The torso of our companion robot is a printed nylon cone slipped over an aluminium mast. Its foot stands on a plate; its top needs something on the mast to be screwed to. That piece is your task, 20 a year.

The mast is a tube 40 mm across with a 5 mm wall, and cables run inside. The cone has an inner web, 4 mm thick, whose underside should rest on your piece. The web has three 4.5 mm holes on a 55 mm circle, reached by a driver from above. Inside the cone there is room for 115 mm across at that height, and the mast is free for 40 mm below the web.

The cone weighs about 0.5 kg, and a hand may push it with 50 N. Printed cones differ by some tenths in height, and the web must still sit without strain. The piece goes on before the cone does.

Since the cones' heights scatter, the ring must be able to stand anywhere on the mast. So it slides on with a 40.3 mm bore, and one M6 set screw from the side fixes it at the height measured on that cone. The mast needs no hole for this, and its cables stay safe.

It is turned from 6061-T6 bar, 68 mm outside and 12 mm high. The diameter follows from the 55 mm screw circle: 4.5 mm of metal remains outside the M4 threads, and over 5 mm inside them. The height gives those threads their length; an M4 × 12 screw passes the 4 mm web and bites 8 mm. It also leaves the set screw 3 mm of metal above and below.

The set screw sits midway between two of the M4 holes, so the threads don't meet. The edges have 0.5 mm chamfers, so the ring doesn't scrape the mast.

The part in CadQuery (millimetres):

```python
"""Mast ring."""

import cadquery as cq

POST_D = 40
SOCKET_BORE = POST_D + 0.3
RING_D = 68
RING_H = 12
RING_PCD = 55

piece = (
    cq.Workplane("XY")
    .circle(RING_D / 2)
    .circle(SOCKET_BORE / 2)
    .extrude(RING_H)
    .edges("%CIRCLE")
    .chamfer(0.5)
)

# M4 ring bolts
piece = (
    piece.faces(">Z")
    .workplane(origin=(0, 0, 0))
    .polarArray(RING_PCD / 2, 0, 360, 3)
    .hole(4)
)

# Radial M6 set screw hole from the ring's outside to the tube in it
set_screw = (
    cq.Workplane("YZ", origin=(-RING_D / 2, 0, RING_H / 2))
    .circle(6 / 2)
    .extrude(RING_D / 2)
)

result = piece.cut(set_screw)
```
